A workshop trolley has a crosswise steel beam at knee height, and people brush past its open ends. This part closes one end.

- Beam: rectangular tube 100 × 50 × 3 mm in mild steel, with 6 mm outer corner radii, sawn square.
- The closed end must be smooth, with nothing standing out past the tube's sides.
- It stays on for the trolley's life, and keeps water and dirt out when the frame is washed.
- The beam is part of a welded frame that is powder coated afterwards, at about 200 °C. The tube has its own vent holes.
- It carries no load beyond knocks.
- 100 a year.

A plastic plug would have to go in after coating, and a knock can pull it out again. A steel plate welded on is permanent, tight, and coated with the frame.

I cut it to the tube's own outline, 100 × 50 mm with 6 mm corners, so nothing stands out at the sides and the weld can be dressed flush. It is 3 mm thick, the same as the tube's wall, so both edges take the weld's heat alike. S235 matches the tube.

The laser cuts it complete, with no holes or bends, and tumbling rounds the edges. The tube's vents let the hot air out, so the cap needs no hole of its own.

The part in OpenSCAD (millimetres):

```openscad
// Beam cap.

$fn = 96;

TUBE_W = 100;
TUBE_H = 50;
TUBE_WALL = 3;
CAP_T = 3;

// A rectangle centred on the origin, its corners rounded by r.
module pane(x, y, r) {
    offset(r = r)
        square([x - 2 * r, y - 2 * r], center = true);
}

linear_extrude(height = CAP_T)
    pane(TUBE_W, TUBE_H, r = 2 * TUBE_WALL);
```
